Eight nozzles rinse the wafers in a spin dryer with deionised water. They need one body that holds and feeds them all evenly, on the outside of the bowl.

- It sits on a steel pad, 40 × 130 mm. From the pad's centre, M4 threads lie at 14.5 mm each side, in rows at −58, 0 and +58 mm along it. A gasket in the pad seals round every nozzle.
- The nozzles stand in the pad's middle line at 15 mm pitch and pass through it into the bowl. Each has an M8 × 1 shank 7 mm long and a 1.4 mm orifice.
- The supply is a G1/4 fitting, 19 mm across flats, from the rear. That end lies lower, as the bowl slopes by 10°.
- Together they pass 6.4 l/min. Pressure is at most 2.4 bar, when nitrogen blows the water out.
- It may give off no metal ions or particles, and no water may stand in dead ends.
- 200 a year.

I mill the manifold from a PVDF block, 40 × 130 × 29 mm. PVDF gives off no metal ions and takes threads, so the nozzles screw straight in.

One gallery, 11.8 mm in bore, runs over all eight. Water enters it at 107 cm³/s / 1.09 cm² = 0.98 m/s. That speed is worth only 0.005 bar, so the first and last nozzle see nearly the same pressure.

The gallery is drilled from the rear, where the G1/4 port is cut, and stops 8 mm short of the front face. It needs no plug there. It ends 0.5 mm past the last nozzle's hole, which leaves no pocket for stale water.

Its axis lies 16 mm above the pad. The 7 mm shanks then end 3 mm below the bore, and the fitting's hexagon turns clear of the pad.

The thinnest side wall, 5.7 mm, is between the port's thread and a screw hole. At 2.4 bar it sees about 0.24 × 6.6 / 5.7 = 0.28 MPa, which is little for PVDF.

The model, in build123d:

```python
"""Water manifold. One gallery, fed from its low rear end, serves the eight nozzles"""

from build123d import *

CLEAR = {3: 3.4, 4: 4.5, 5: 5.5, 6: 6.6, 8: 9}
G18, G14, G38 = 9.73, 13.16, 16.66  # ISO 228 pipe threads
PIPE_CORE = {G18: 8.8, G14: 11.8, G38: 15.3}
PORT_DEPTH = {G18: 9, G14: 11, G38: 11, 5: 6}
EDGE_BREAK = 1
PAD = (40, 130)
NOZZLES = 8
NOZZLE_PITCH = 15
NOZZLE_THREAD = 8
NOZZLE_Y = [(k - (NOZZLES - 1) / 2) * NOZZLE_PITCH for k in range(NOZZLES)]
PAD_SCREW_AT = [(x, y) for x in (-14.5, 14.5) for y in (-58, 0, 58)]
WATER_MANIFOLD_H, WATER_GALLERY_Z, GALLERY_L = 29, 16, 122


def drill(at, way, d, depth, pointed=False):
    add(Solid.make_cylinder(d / 2, depth, Plane(at, z_dir=way)), mode=Mode.SUBTRACT)
    if pointed:
        add(Solid.make_cone(d / 2, 0, 0.3 * d, Plane(at, z_dir=way).offset(depth)), mode=Mode.SUBTRACT)


def holes(places, d):
    with Locations(*places):
        Hole(d / 2)


ABOVE = (Align.CENTER, Align.CENTER, Align.MIN)
MINUS_Y = (0, -1, 0)
UP = (0, 0, 1)


def top_face(part):
    return part.faces().sort_by(Axis.Z)[-1]


with BuildPart() as part:
    Box(*PAD, WATER_MANIFOLD_H, align=ABOVE)
    chamfer(top_face(part).edges(), EDGE_BREAK)
    holes(PAD_SCREW_AT, CLEAR[4])
    drill((0, PAD[1] / 2, WATER_GALLERY_Z), MINUS_Y, PIPE_CORE[G14], GALLERY_L)
    drill((0, PAD[1] / 2, WATER_GALLERY_Z), MINUS_Y, G14, PORT_DEPTH[G14])
    for y in NOZZLE_Y:
        drill((0, y, 0), UP, NOZZLE_THREAD, WATER_GALLERY_Z)

result = part.part
```
